We need the top of the turning half of a quadcopter motor: it joins shaft, magnet ring and propeller. Take z from the motor's mounting face, in mm.

The shaft's seat is 5.018 across and rises to z 30.7 from a 6.8 collar that ends at z 24.5. The propeller's hub rests at z 31.5; its two M3 screws, 6 each side of the axis, reach 5.5 below that face. The steel ring is 56 outside, 53.6 inside, with its top edge at z 22.5. Magnets line it up to z 21. The fixed winding below reaches z 23 and needs air through the cover.

Speed is governed to 6,000 rpm. The propeller pulls up with 28 N and takes 0.66 N m. Outdoors, 40 a year.

Runout would shake the sensors, so the shaft bore and the spigot for the ring are turned in one chucking, from 6061-T6. The spigot is 53.56 mm across, enters the ring by 1.5 mm and leaves a thin glue gap.

Torque goes from ring to propeller through the cover alone. Six spokes, 3 mm wide, carry it and leave windows for air. Each takes 0.66 / 0.025 / 6 = 4.4 N at its outer end, about 9 MPa near the hub. The top slopes, so they thicken from about 1 mm at the rim to nearly 5 mm at the hub, where bending is greatest. The flat underside stays 1.5 mm above the winding.

The 18 mm hub gives the shaft about 6 mm of press fit and holds the propeller's threads. An M3 grub screw backs up the press fit against thrust; its hole opens into a window, where a key can reach it. Scallops mark the spokes' outer ends.

CAD program (CadQuery, mm):

```python
"""Rotor cover."""

import math

import cadquery as cq

M3 = 3
MOTOR_D = 56
BEARING_ID = 5
RING_ID = 53.6
RING_TO = 22.5
COVER_LIP, COVER_ID, COVER_FLOOR = 21, 51, 24.5
RIM_TOP, HUB_D, HUB_FROM, HUB_TOP = 25.3, 18, 29.5, 31.5
SPOKES, SPOKE_W, SPOKE_FROM, SPOKE_TO, SPOKE_FILLET, SPOKE_FLARE = 6, 3, 9.5, 25, 2.5, 7
SCALLOP_D, SCALLOP_R = 8, 26
GRUB_Z = 28
GLUE_GAP = 0.04
PROP_SCREW_X = 6


COVER_OUTSIDE = [((RING_ID - GLUE_GAP) / 2 - 0.3, COVER_LIP), ((RING_ID - GLUE_GAP) / 2, COVER_LIP + 0.3), ((RING_ID - GLUE_GAP) / 2, RING_TO), (MOTOR_D / 2, RING_TO),
                 (MOTOR_D / 2, COVER_FLOOR - 0.5), (MOTOR_D / 2 - 1.3, RIM_TOP), (HUB_D / 2, HUB_FROM), (HUB_D / 2, HUB_TOP - 0.3), (HUB_D / 2 - 0.3, HUB_TOP)]


def window():
    """One window between two spokes of the rotor cover, about +y."""
    half_angle = math.pi / SPOKES
    apex = SPOKE_W / 2 / math.sin(half_angle)
    x, y = MOTOR_D * math.sin(half_angle), apex + MOTOR_D * math.cos(half_angle)
    wedge = cq.Workplane("XY").polyline([(0, apex), (x, y), (-x, y)]).close().extrude(HUB_TOP)
    return (
        cq.Workplane("XY")
        .circle(SPOKE_TO)
        .circle(SPOKE_FROM)
        .extrude(HUB_TOP)
        .intersect(wedge)
        .edges("|Z").edges("<Y").fillet(SPOKE_FILLET)
        .edges("|Z").edges(">Y").fillet(SPOKE_FLARE)
    )


part = (
    cq.Workplane("XZ")
    .polyline([*COVER_OUTSIDE, (BEARING_ID / 2, HUB_TOP), (BEARING_ID / 2, COVER_FLOOR + 0.3), (BEARING_ID / 2 + 0.3, COVER_FLOOR),
               (COVER_ID / 2, COVER_FLOOR), (COVER_ID / 2, COVER_LIP)])
    .close()
    .revolve(360, (0, 0), (0, 1))
)

spoke_window = window()
for i in range(SPOKES):
    part = part.cut(spoke_window.rotate((0, 0, 0), (0, 0, 1), i * 360 / SPOKES))

prop_screws = (
    cq.Workplane("XY")
    .pushPoints([(-PROP_SCREW_X, 0), (PROP_SCREW_X, 0)])
    .circle(M3 / 2)
    .extrude(HUB_TOP)
)
scallops = (
    cq.Workplane("XY", origin=(0, 0, RIM_TOP))
    .polarArray(SCALLOP_R, 0, 360, SPOKES)
    .circle(SCALLOP_D / 2)
    .extrude(HUB_TOP)
)
grub = cq.Workplane("XZ", origin=(0, 0, GRUB_Z)).circle(M3 / 2).extrude(-(SPOKE_FROM + 1))

result = part.cut(prop_screws).cut(scallops).cut(grub)
```
